- Inner wall of a wheel housing on a hand-pushed truck of up to 450 kg. It holds the inner ends of two fixed axles; a separate outer wall holds the other ends.
- Datum: y rearward from the truck's front, z from the floor.
- Axles: 20 mm, at z 80, y 111 and 514.
- It lies against the outer face of a 4 mm side plate, which ends at y 435, so the rear axle stands 79 mm behind it. At the front axle the plate has a 34 mm hole for the axle's circlip.
- The housing's roof has its underside at z 186 and runs from y 18 to 650.
- A spacer on each axle begins 4.6 mm outside the side plate.
- Load: on an uneven floor two wheels carry everything, 2.2 kN each, half of it on this wall.
- Left and right housings: 1200 a year.

The side plate cannot hold the axles: it has a 34 mm clearance hole at the front one and ends before the rear one. A separate wall of 4 mm S235, 632 mm long and 126 mm high, does both and fills the height up to the housing's roof. Thicker plate would meet the axle spacers, 4.6 mm out.

Behind the side plate it works as a bracket. There 1.1 kN × 79 mm = 87 N m bends a section of 4 × 126² / 6 = 10,600 mm³, which gives 8 MPa.

From y 150 to 405 the side plate backs it, so a window of 255 × 82 mm takes out about 0.65 kg. The lower rear corner is cut away up to z 95.

The blank is laser-cut flat and fits either side of the truck. The 20.2 mm axle holes are reamed after welding, in line with those of the outer wall, because welding would pull finished holes out of line.

CAD program (build123d, mm):

```python
"""Carrier cheek."""

from build123d import *

def grid(us, vs):
    return [(u, v) for u in us for v in vs]


ZERO = (0, 0)
RIGHT = (1, 0, 0)
REAR = (0, 1, 0)
UP = (0, 0, 1)
WALL = 4
WHEEL_D = 160
AXLE_D = 20
AXLE_Y = (111, 514)
AXLE_Z, AXLE_HOLE = WHEEL_D / 2, AXLE_D + 0.2
CARRIER_Y = (18, 650)
CARRIER_Z = (60, 190)
CHEEK_WINDOW = (150, 405, 82, 164, 20)  # where the side plate backs the cheek
CUT = Mode.SUBTRACT
PLANES = {"X": Plane.YZ, "Y": Plane.XZ, "Z": Plane.XY}
WAYS = {"X": Vector(RIGHT), "Y": Vector(REAR), "Z": Vector(UP)}


def panel(u0, u1, v0, v1, radius=0):
    with BuildSketch() as sketch:
        with Locations(((u0 + u1) / 2, (v0 + v1) / 2)):
            RectangleRounded(u1 - u0, v1 - v0, radius) if radius else Rectangle(u1 - u0, v1 - v0)
    return sketch.sketch


def prism(axis, start, end, sketch, mode=Mode.ADD):
    """Extrudes a sketch along X (drawn in y, z), Y (x, z) or Z (x, y)."""
    extrude(Pos(WAYS[axis] * start) * (PLANES[axis] * sketch), amount=end - start, dir=WAYS[axis], mode=mode)


def rounds(axis, start, end, diameter, centres=(ZERO,), mode=Mode.ADD):
    with BuildSketch() as sketch:
        with Locations(*centres):
            Circle(diameter / 2)
    prism(axis, start, end, sketch.sketch, mode)


def holes(axis, start, end, diameter, centres=(ZERO,)):
    rounds(axis, start, end, diameter, centres, CUT)


def carrier_wall(faces):
    prism("X", *faces, panel(593, CARRIER_Y[1], CARRIER_Z[0], 95), CUT)
    holes("X", *faces, AXLE_HOLE, grid(AXLE_Y, [AXLE_Z]))


with BuildPart() as cheek:
    prism("X", 0, WALL, panel(*CARRIER_Y, CARRIER_Z[0], CARRIER_Z[1] - WALL))
    carrier_wall((0, WALL))
    prism("X", 0, WALL, panel(*CHEEK_WINDOW), CUT)

result = cheek.part
```
